Between the hips and the chest of a screw-together toy robot there is a gap at the front. One piece must bridge it and hold the torso up.

- Datum: midway between the torso's two lower bolts, on the torso's front face.
- These bolts are at 15 mm left and right. The torso's wall there is soft, 3.5 mm thick.
- A third bolt joins the waist bracket, 26 mm below the datum, on a face flush with the torso's.
- All bolts are 8 mm with 14.5 mm heads at the front.
- Worst load: a child lifts the robot by its head, and up to 4 N hangs from this piece.
- It is in full view, and children also use it in other models, either way round.

We need 100,000 a year.

Three bolts in one plane call for a flat plate. It is a triangle with 10 mm of material round each hole's centre, so the outline is round at every corner. The holes are 30 mm apart along all three sides, √(15² + 26²) = 30.0, so any side fits the same bolts in another model.

The plate is 3 mm thick without ribs, which leaves both faces flat and usable. At the lower hole at least (20 − 8.5) × 3 = 34 mm² carries the 4 N, so stress decides nothing; the thickness is there for stiffness in the hand. ABS suits that, and it moulds in a plain two-plate tool with no slides.

Edges are rounded by 0.6 mm on both faces. A slot of 9.5 by 4 mm lies midway between each pair of holes, 6 mm clear of them, and a shallow ring marks each hole.

CAD program (FreeCAD, mm):

```python
"""Belly plate."""

import math

import FreeCAD as App
import Part
from FreeCAD import Vector

PITCH = 15
HOLE_D = 8.5
WIDTH = 20
RING_D = 14.6
RING_W = 0.8
RING_DEPTH = 0.2
PLATE_T, PLATE_EDGE, SLOT_L, SLOT_W = 3, 0.6, 9.5, 4
BELLY_DROP = 26
CHEST_X = PITCH


def ring_mark():
    """The shallow ring that is moulded round each hole."""
    r = (RING_D - RING_W) / 2
    profile = Part.makePolygon([
        Vector(r - RING_W / 2, 0, 0),
        Vector(r, 0, -RING_DEPTH),
        Vector(r + RING_W / 2, 0, 0),
        Vector(r, 0, RING_DEPTH),
        Vector(r - RING_W / 2, 0, 0),
    ])
    return Part.Face(profile).revolve(Vector(0, 0, 0), Vector(0, 0, 1), 360)


def slot(a, b):
    """A slot through the plate, midway between two holes and in line with them."""
    x, r = (SLOT_L - SLOT_W) / 2, SLOT_W / 2
    outline = Part.Wire([
        Part.LineSegment(Vector(-x, -r, 0), Vector(x, -r, 0)).toShape(),
        Part.Arc(Vector(x, -r, 0), Vector(x + r, 0, 0), Vector(x, r, 0)).toShape(),
        Part.LineSegment(Vector(x, r, 0), Vector(-x, r, 0)).toShape(),
        Part.Arc(Vector(-x, r, 0), Vector(-x - r, 0, 0), Vector(-x, -r, 0)).toShape(),
    ])
    shape = Part.Face(outline).extrude(Vector(0, 0, PLATE_T))
    angle = math.degrees(math.atan2(b[1] - a[1], b[0] - a[0]))
    middle = Vector((a[0] + b[0]) / 2, (a[1] + b[1]) / 2, 0)
    shape.Placement = App.Placement(middle, App.Rotation(Vector(0, 0, 1), angle))
    return shape


def plate(corners, holes, slots):
    """A flat rigid plate, round about the outer holes, with a ring round each hole and slots between them."""
    points = [Vector(x, y, 0) for x, y in corners]
    outline = Part.Face(Part.makePolygon(points + points[:1])).makeOffset2D(WIDTH / 2)
    part = outline.extrude(Vector(0, 0, PLATE_T))
    if part.ShapeType != "Solid":
        part = part.Solids[0]
    rims = [e for e in part.Edges if abs(e.CenterOfMass.z - PLATE_T / 2) > PLATE_T / 2 - 1e-4]
    part = part.makeFillet(PLATE_EDGE, rims)

    cuts = [Part.makeCylinder(HOLE_D / 2, PLATE_T, Vector(x, y, 0)) for x, y in holes]
    cuts += [slot(a, b) for a, b in slots]
    part = part.cut(cuts)

    ring = ring_mark()
    return part.cut([ring.translated(Vector(x, y, z)) for x, y in holes for z in (0, PLATE_T)])


holes = [(-CHEST_X, 0), (0, -BELLY_DROP), (CHEST_X, 0)]

result = plate(holes, holes, list(zip(holes, holes[1:] + holes[:1])))
Part.show(result)
```
